The rotor of a 200-step motor has four toothed iron cores, each 13.5 mm long, and this sheet fills them; 5.2 million are needed a year. It presses on a knurled 19.06 mm shaft seat that has a slot 5 mm wide, its floor 8 mm from the axis, and must pass on a quarter of 6.5 N m there. Outside, it faces stator teeth at 7.2° in a 51.2 mm bore across 0.1 mm of air. Magnet rings, 46 mm across, are bonded between the cores of each pair; the second core of a pair sits on the same seat, and its teeth must stand 3.6° off those of the first.

The half-pitch offset could come from a second die or a second slot, but the sheet can carry it alone. A tab in the bore fits the shaft's slot, and the 50 teeth lie a quarter pitch, 1.8°, off that tab. Turned over, they lie 1.8° off on the other side, which makes 3.6° between the cores.

The tab is 4.96 mm wide in the 5 mm slot and ends 0.2 mm above its floor, so the 19 mm bore alone centres the sheet, by pressing on the 19.06 mm seat. A core's 1.63 N m puts 187 N on 13.5 mm² of tab side, 14 MPa.

It is stamped from 0.5 mm M400-50A, 27 sheets to a core with its end sheet. Tooth gaps are 1.95 mm wide at the rim, 1.3 at the root and 1.2 deep. Four half-sheared pegs, 3 mm square at 17 mm radius, lock each sheet to the next. The finished outside is 51 mm.

The model, in CadQuery:

```python
"""Rotor lamination."""

import cadquery as cq

SHEET = 0.5
TEETH = 50
TOOTH_ANGLE = 360 / TEETH
ROTOR_D = 51
GAP_W, GAP_ROOT, GAP_DEPTH = 1.95, 1.3, 1.2  # tooth roots without the punch's corner radius
PEG_W, PEG_H, PEG_GRIP, ROTOR_PEG_R = 3, 0.25, 0.02, 17
CORE_BORE = 19
TAB_W = 4.96
TAB_AT = 8.2


def tooth_gap(radius, way):
    """The gap between two teeth at that radius, cut outward (1) or inward (-1)."""
    root, mouth, flare = radius + way * GAP_DEPTH, radius - way * GAP_DEPTH / 4, (GAP_W - GAP_ROOT) / 8
    return [(mouth, -GAP_W / 2 - flare), (root, -GAP_ROOT / 2), (root, GAP_ROOT / 2), (mouth, GAP_W / 2 + flare)][::way]


tab = (
    cq.Workplane("XY")
    .center(0, TAB_AT + CORE_BORE / 4)
    .rect(TAB_W, CORE_BORE / 2)
    .extrude(SHEET)
)

gap = cq.Workplane("XY").polyline(tooth_gap(ROTOR_D / 2, -1)).close().extrude(SHEET).val()
gaps = (
    cq.Workplane("XY")
    .polarArray(0, TOOTH_ANGLE / 4, 360, TEETH)
    .eachpoint(lambda loc: gap.moved(loc))
)

dents = (
    cq.Workplane("XY")
    .polarArray(ROTOR_PEG_R, 0, 360, 4)
    .rect(PEG_W, PEG_W)
    .extrude(PEG_H)
)
pegs = (
    cq.Workplane("XY")
    .workplane(offset=SHEET)
    .polarArray(ROTOR_PEG_R, 0, 360, 4)
    .rect(PEG_W + PEG_GRIP, PEG_W + PEG_GRIP)
    .extrude(PEG_H)
)

result = (
    cq.Workplane("XY")
    .circle(ROTOR_D / 2)
    .circle(CORE_BORE / 2)
    .extrude(SHEET)
    .union(tab)
    .cut(gaps)
    .cut(dents)
    .union(pegs)
)
```
